In the gear case of a robot's forearm drive, a 6204 ball bearing (20 x 47 x 14 mm) sits flush in a bore in an iron wall. Its outer ring must be kept from creeping out toward the gears; 200 N is a safe figure for the push. Round the bore the wall is milled flat to 78 mm diameter. A gear hub of 38 mm turns on the same axis and comes to within 2 mm of the wall, and the gear itself runs 10 mm from it. Everything is splashed with oil. Twelve are needed yearly.

Only the outer ring may be touched, and there is little depth, so the retainer is a flat ring screwed to the wall. It is laser cut from 3 mm DC01 sheet.

The 41 mm bore overlaps the 47 mm outer ring by 3 mm all round and leaves 1.5 mm beside the turning hub, which dips about 1 mm into it. The outside is 72 mm, so the ring lies wholly on the milled face.

Four 4.5 mm holes for M4 screws stand on a 60 mm circle, outside the bearing's bore with 4 mm of wall between. The sheet and the 4 mm screw heads together stand 7 mm high, which leaves 3 mm to the gear.

Tumbling removes burrs that could break off into the oil. The finish is blackening, since paint could flake off in there.

The part in FreeCAD (millimetres):

```python
"""Bearing retainer."""

import FreeCAD as App
import Part
from FreeCAD import Vector
from math import cos, radians, sin

CAP_T = 3.04
CLEARANCE = {3: 3.4, 4: 4.5, 5: 5.5, 6: 6.6, 8: 9, 10: 11, 12: 13.5, 16: 17.5}

RETAINER = (72, 41)
BOLT_CIRCLE, BOLT_M, BOLT_COUNT = 60, 4, 4


def polar(r, angle):
    return r * cos(radians(angle)), r * sin(radians(angle))


def ring(d, count, start=0):
    return [polar(d / 2, start + 360 * k / count) for k in range(count)]


def disc(d, thickness, x=0, y=0):
    return Part.makeCylinder(d / 2, thickness, Vector(x, y, 0))


def screw_holes(points, m, thickness):
    return [disc(CLEARANCE[m], thickness, *p) for p in points]


thickness = CAP_T
shape = disc(RETAINER[0], thickness)
bolt_points = ring(BOLT_CIRCLE, BOLT_COUNT, 180 / BOLT_COUNT)
cutouts = [disc(RETAINER[1], thickness), *screw_holes(bolt_points, BOLT_M, thickness)]

result = shape.cut(cutouts).removeSplitter()
Part.show(result)
```
